The front bearing of a small servo motor, 35 mm outside and 15 mm in the bore, drops into an aluminium shield and ends flush with the shield's inner face; something must stop it from backing out when the shaft is pushed inward by hand, taken as 200 N, as the motor is fitted. The shield's face is 53 mm across, a shaft collar of 19 mm turns in the middle, and the motor's windings begin 6 mm behind the face. It is dry inside, and 800 motors are built a year.

A flat ring screwed over the joint is enough, because bearing and shield are flush. It is laser-cut from galvanised sheet, which needs no tool and no further finish.

The 30 mm bore laps the bearing's outer ring by 2.5 mm all round and stays well clear of the turning collar. The outside is 50 mm, inside the shield's 53. Three 3.4 mm holes for M3 screws lie on a 43 mm circle, in the aluminium between bearing and rim.

Each screw takes 67 N at about 5 mm from where the bearing pushes, or 340 N mm. Across some 15 mm of 1.9 mm sheet that is around 40 MPa, well inside mild sheet's strength. With low button heads the stack stands 3.6 mm off the face, so the windings keep more than 2 mm of air.

The model, in build123d:

```python
"""Keeper."""

from build123d import *

CLEARANCE = {2.5: 2.9, 3: 3.4, 4: 4.5, 5: 5.5, 6: 6.6}
TIE_THREAD = 3
KEEPER_D = 50
KEEPER_BORE = 30
KEEPER_T = 1.9
KEEPER_PCD = 43
KEEPER_SCREWS = 3

with BuildPart() as keeper:
    with BuildSketch():
        Circle(KEEPER_D / 2)
        Circle(KEEPER_BORE / 2, mode=Mode.SUBTRACT)
        with PolarLocations(KEEPER_PCD / 2, KEEPER_SCREWS):
            Circle(CLEARANCE[TIE_THREAD] / 2, mode=Mode.SUBTRACT)
    extrude(amount=KEEPER_T)

result = keeper.part
```
